We screw metal hubs and gear drives onto nylon walls all over a walking robot, and nylon threads won't hold. Design a threaded bush for M4 screws tightened to 3 N m.

Take the wall's front face as z = 0. The wall is 8 mm thick behind it, with a plain 8 mm hole through. The metal piece lies on the front. It has a 4.5 mm screw hole, widened at the face to a socket 6 mm across and 1.5 deep.

The bush goes in from behind and mustn't turn while the screw is tightened. The clamp must stay tight although the nylon creeps and swells. The joint also slides sideways with up to 480 N at each screw, and the screw itself shouldn't take that. 176 are needed a year.

If the nylon carried the clamp, creep would loosen it. So the bush runs through the wall and its shoulder seats on the metal piece. Its shank is 7.9 mm long in an 8 mm wall: the flange behind, 11 mm across and 1.5 thick, first squeezes the nylon by 0.1, and then metal meets metal.

A torque of 3 N m pulls an M4 screw with roughly 3 / (0.2 × 0.004) = 3,750 N. The shoulder, between 6 and 8 mm, has 22 mm², so it bears 170 MPa. That asks for 7075-T6.

In front a tip 6 mm across and 1.3 long enters the socket as a dowel and takes the sideways load. It stays 0.2 off the socket's floor, so the shoulder seats first. The shank is knurled to 0.08 over the hole, against turning. All of it is round and comes off a lathe in one setup.

CAD program (CadQuery, mm):

```python
"""Nut bush."""

import cadquery as cq

LEAD_IN, SPIGOT_LEAD_IN = 0.5, 0.3
SLIP = 0.04  # twice the play of the tip in its socket, and of the shank's front end in the wall
METAL_GRIP = 0.02
PLASTIC_GRIP = 0.08
BUSH_D, BUSH_FLANGE_D, BUSH_FLANGE_T, BUSH_WALL, BUSH_SQUEEZE = 8, 11, 1.5, 8, 0.1  # M4 nut bushes, and the nylon walls that they squeeze
TIP_D = 6
TIP_L = 1.3


def half_section(*points):
    """A profile of (diameter, z) points, to revolve about z."""
    return cq.Workplane("XZ").polyline([(d / 2, z) for d, z in points]).close()


def bush_profile(d, length, flange_d):
    """From the tip to the flange's back; z = 0 lies on the piece that is screwed on."""
    tip, grip = TIP_D - SLIP / 2, PLASTIC_GRIP if d > TIP_D else METAL_GRIP
    shoulder = [(d - SLIP / 2, 0)] if d > TIP_D else []
    return [(tip - 2 * SPIGOT_LEAD_IN, TIP_L), (tip, TIP_L - SPIGOT_LEAD_IN), (tip, 0), *shoulder, (d + grip, -LEAD_IN), (d + grip, -length),
            (flange_d, -length), (flange_d, -length - BUSH_FLANGE_T)]


NUT_BUSH = (BUSH_D, BUSH_WALL - BUSH_SQUEEZE, BUSH_FLANGE_D)


def make_nut_bush(d, length, flange_d):
    """Pressed through a wall from behind"""
    profile = half_section((4, TIP_L), *bush_profile(d, length, flange_d), (4, -length - BUSH_FLANGE_T))
    return profile.revolve(360, (0, 0, 0), (0, 1, 0))


result = make_nut_bush(*NUT_BUSH)
```
